People see this lid on the outside of a robot's drive wheel. It closes the hub motor and carries its outer bearing. Heights are in mm outwards from the tyre's middle plane. The lid sits on a rim 124 across, whose end face is at 14 and whose 102 mm bore has an O-ring at its edge. The tyre, 124.1 mm in its bore, reaches past that face to 18, so the lid's edge must fit inside it. Six M3 screws come through the rim on a 112.5 mm circle and end at 18. The bearing, 28 outside and 8 wide, starts at 19.5, and the fixed axle ends at 27.5. Windings reach 15 within an 89 mm circle, and a magnet ring between 94 and 104 across ends at 10.5. The robot's deck edge limits the wheel to 43. A knock puts 390 N on the bearing; 600 lids are needed a year.

Bearing seat and spigot must run true to each other, so both are turned in 6061 aluminium, with the outside as a shallow cone and no openings.

A 101.9 mm spigot centres the lid in the rim and backs the O-ring. It ends at 10.8, 0.3 mm clear of the magnet ring. The 98 mm cavity clears the windings by 4.5 mm. The bearing's seat is 0.025 mm under size, because its outer ring turns with the wheel and would creep in a loose fit. Beyond it, a 24 mm recess 1 mm deep keeps the axle's end off the lid, and 2.5 mm of metal closes the wheel.

The screws enter blind holes from inside, so none shows. Each hole is 5 mm deep for 4 mm of screw. Its outer edge comes within about 1.4 mm of the cone, so deeper drilling would risk the visible face. The flat end, 84 mm across, is at 31.

The model, in OpenSCAD:

```openscad
/* Wheel cap. */

$fn = 192;

RING_PRESS = 0.025;
LEAD_IN = 0.5;
BORE_LEAD = 0.3;
TYRE_W = 36;
RIM_D = 124;
CONE_D = 84;
CONE_Z = 31;
RIM_STEP = 102;
RIM_Z1 = 14;
SPIGOT_L = 3.2;
SPIGOT_PLAY = 0.1;
CAVITY_D = 98;
CAP_FLOOR = 19.5;
COVER_EYE = 24;
COVER_PCD = 112.5;
COVER_SCREWS = 6;
CAP_THREAD = 5;
OUTER_BEARING = [12, 28, 8, 17.1];
eps = 0.01;

AXLE_TIP = CAP_FLOOR + OUTER_BEARING[2];
LID_D = RIM_D - 0.2;
CAP_SPIGOT = RIM_STEP - SPIGOT_PLAY;
CAP_Z = RIM_Z1 - SPIGOT_L;
CAP_SEAT = OUTER_BEARING[1] - RING_PRESS;

// A turned outline as [diameter, z]
CAP_PROFILE = [
    [0, CONE_Z],
    [CONE_D, CONE_Z],
    [LID_D, TYRE_W / 2],
    [LID_D, RIM_Z1],
    [CAP_SPIGOT, RIM_Z1],
    [CAP_SPIGOT, CAP_Z + BORE_LEAD],
    [CAP_SPIGOT - 2 * BORE_LEAD, CAP_Z],
    [CAVITY_D, CAP_Z],
    [CAVITY_D, CAP_FLOOR],
    [CAP_SEAT + 2 * LEAD_IN, CAP_FLOOR],
    [CAP_SEAT, CAP_FLOOR + LEAD_IN],
    [CAP_SEAT, AXLE_TIP],
    [COVER_EYE, AXLE_TIP],
    [COVER_EYE, AXLE_TIP + 1],
    [0, AXLE_TIP + 1]
];

module turned(profile) {
    rotate_extrude()
        polygon([for (p = profile) [p[0] / 2, p[1]]]);
}

module cover_holes(d, depth) {
    for (k = [0 : COVER_SCREWS - 1])
        rotate([0, 0, k * 360 / COVER_SCREWS])
            translate([COVER_PCD / 2, 0, -eps])
                cylinder(d = d, h = depth + eps);
}

module cap() {
    difference() {
        turned(CAP_PROFILE);
        translate([0, 0, RIM_Z1])
            cover_holes(3, CAP_THREAD);
    }
}

cap();
```
